Fixtures of 1,000 kg are hooked by crane onto two round locators, again and again, in a dusty welding cell. Design the locator.

The fixture's hook is 37 mm thick with a 50 mm seat, and must not slip off forwards. While it is being set down, one locator may carry the full 10 kN. The locator stands on a vertical steel face with a bore of 36 mm, 11 mm deep, and an M20 thread behind it. An M20 x 100 screw with a washer 50 mm across and 6 mm thick is available; the thread ends 40 mm behind the face. Worn locators are replaced on site without measuring in. With eight on each machine, the yearly need is 240.

Wear and repeatable place decide this part. It is turned from 16MnCr5, case-hardened for the rubbing hooks, then ground on the two diameters that locate.

The M20 screw has 2 mm of play in its 22 mm bore, so it cannot centre the pin. A spigot of 35.97 mm, 10 long, does that with 0.03 mm of play, and a new pin lands where the old one stood. The 50 mm shank is 38 long, which gives the hook 1 mm. A 94 mm collar, 18 thick, stands 22 mm above the shank all round and keeps the hook on. Its edges are chamfered 3 mm on the hook's side.

Small grooves at both shoulders let the grinding wheel run out. Each is sunk 0.3 mm into the shoulder as well as into the diameter, and so takes the corner with it. A groove that only touched the shoulder would end 0.29 mm short of it on the diameter and leave an unground ridge in the corner, on which a hook pushed against the collar can ride. The weakest ring, 35.4 mm outside and 22 inside, carries 10 kN at 17 MPa in shear. The screw reaches 38 mm behind the face.

The model, in CadQuery:

```python
"""Locating pin."""

import cadquery as cq

CLEAR = {4: 4.5, 5: 5.5, 6: 6.6, 8: 9, 10: 11, 12: 13.5, 16: 17.5, 20: 22}  # ISO 273 medium
LEAD_IN = 1
RELIEF_R = 1
RELIEF_DEPTH = 0.3
PIN_D = 50
PIN_L = 38
COLLAR_D = 94
COLLAR_T = 18
COLLAR_EDGES = (3, 2)
SPIGOT_D = 36
SPIGOT_L = 10
SPIGOT_PLAY = 0.03


def half_section(points):
    """An outline of (radius, height) points, to be revolved about Z."""
    return cq.Workplane("XZ").polyline(points).close()


bore, spigot, shank, collar, top = CLEAR[20] / 2, (SPIGOT_D - SPIGOT_PLAY) / 2, PIN_D / 2, COLLAR_D / 2, PIN_L + COLLAR_T
pin = half_section([
    (bore, -SPIGOT_L),
    (spigot - LEAD_IN, -SPIGOT_L),
    (spigot, LEAD_IN - SPIGOT_L),
    (spigot, 0),
    (shank, 0),
    (shank, PIN_L),
    (collar - COLLAR_EDGES[0], PIN_L),
    (collar, PIN_L + COLLAR_EDGES[0]),
    (collar, top - COLLAR_EDGES[1]),
    (collar - COLLAR_EDGES[1], top),
    (bore, top),
]).revolve(360, (0, 0, 0), (0, 1, 0))

# reliefs for the grinding wheel, sunk into the shoulders too, so that no ridge stays in the corners
reliefs = (
    cq.Workplane("XZ")
    .pushPoints([(r + RELIEF_R - RELIEF_DEPTH, shoulder - RELIEF_R + RELIEF_DEPTH) for r, shoulder in ((spigot, 0), (shank, PIN_L))])
    .circle(RELIEF_R)
    .revolve(360, (0, 0, 0), (0, 1, 0))
)

result = pin.cut(reliefs)
```
